A dispensing head's screw, belt and motor need a cover that drops on from above. This piece makes its front, top and back; two flat side sheets are welded to its edges.

Datum: lower front edge of the head's foot block.

- Foot block: M4 threads in its front, 5 mm up, at ±45 mm.
- Rear lip: 181.2 mm behind, M4 threads 169 mm up, at ±45 mm.
- Contents: 116.8 mm wide, up to 271 mm high.
- A beam passes under the rear part, its top 148 mm up.
- A moving plate passes in front, 5.2 mm ahead of the datum.
- The motor, 168 to 244 mm up near the rear, gives off heat.
- People bump into it.
- 200 a year.

Front, top and back are one strip of 1.2 mm DC01, laser cut and bent. It is 117.6 mm wide, which leaves 0.4 mm a side to slide down over the contents.

The front wall lies against the foot block and leaves 4 mm to the moving plate. The back wall is shorter: it ends 158 mm up, 10 mm above the beam. The top's inside is 280.8 mm up, nearly 10 mm over the tallest part.

The upper front edge has a 28 mm radius, since this is the corner that people knock against.

Nine upright slots, 4 × 50 mm, in the back wall let the motor's heat out. They face away from the needle and its drips. Four 4.5 mm holes take the screws, two in front and two behind. The front two must have pan heads, 3.1 mm high: the moving plate passes over them with 0.9 mm to spare, and a cap head, 4 mm high, would touch it.

The powder coat follows after the side sheets have been welded on and ground.

CAD program (CadQuery, mm):

```python
"""Head wrap. +x is the front and z is up; the brief's datum lies at x = 182.8, z = 367, and the middle of the width at y = 0."""

import cadquery as cq

SHEET = 1.2
CLEARANCE = {3: 3.4, 4: 4.5, 5: 5.5, 6: 6.6, 8: 9}
BEAM_Z = 447
ARM_IN = 70
ARM_T = 10
ARM_Z = (BEAM_Z - ARM_IN - ARM_T / 2, BEAM_Z + ARM_IN + ARM_T / 2)
HEAD_HALF, HEAD_X, HEAD_TOP, HEAD_R, HEAD_NOTCH_Z = 60, 184, 649, 28, 525
HEAD_IN = HEAD_HALF - SHEET
HEAD_LOW = BEAM_Z - ARM_IN - ARM_T
HEAD_FRONT_SCREWS = [(-45, ARM_Z[0]), (45, ARM_Z[0])]
HEAD_BACK_SCREWS = [(-45, 536), (45, 536)]
BEND = 2 * SHEET  # outside radius; bends have one thickness inside

# The section of the bent sheet: up the front, over the top and down the back, then back along the inside.
wrap = (
    cq.Workplane("XZ")
    .moveTo(HEAD_X, HEAD_LOW)
    .lineTo(HEAD_X, HEAD_TOP - HEAD_R)
    .tangentArcPoint((HEAD_X - HEAD_R, HEAD_TOP), relative=False)
    .lineTo(BEND, HEAD_TOP)
    .tangentArcPoint((0, HEAD_TOP - BEND), relative=False)
    .lineTo(0, HEAD_NOTCH_Z)
    .lineTo(SHEET, HEAD_NOTCH_Z)
    .lineTo(SHEET, HEAD_TOP - BEND)
    .tangentArcPoint((BEND, HEAD_TOP - SHEET), relative=False)
    .lineTo(HEAD_X - HEAD_R, HEAD_TOP - SHEET)
    .tangentArcPoint((HEAD_X - SHEET, HEAD_TOP - HEAD_R), relative=False)
    .lineTo(HEAD_X - SHEET, HEAD_LOW)
    .close()
    .extrude(HEAD_IN, both=True)
)

front_screws = (
    cq.Workplane("YZ", origin=(HEAD_X, 0, 0))
    .pushPoints(HEAD_FRONT_SCREWS)
    .circle(CLEARANCE[4] / 2)
    .extrude(-SHEET)
)
back_screws = (
    cq.Workplane("YZ")
    .pushPoints(HEAD_BACK_SCREWS)
    .circle(CLEARANCE[4] / 2)
    .extrude(SHEET)
)
slots = (
    cq.Workplane("YZ")
    .pushPoints([(8 * k, 590) for k in range(-4, 5)])
    .slot2D(50, 4, 90)
    .extrude(SHEET)
)

result = wrap.cut(front_screws).cut(back_screws).cut(slots)
```
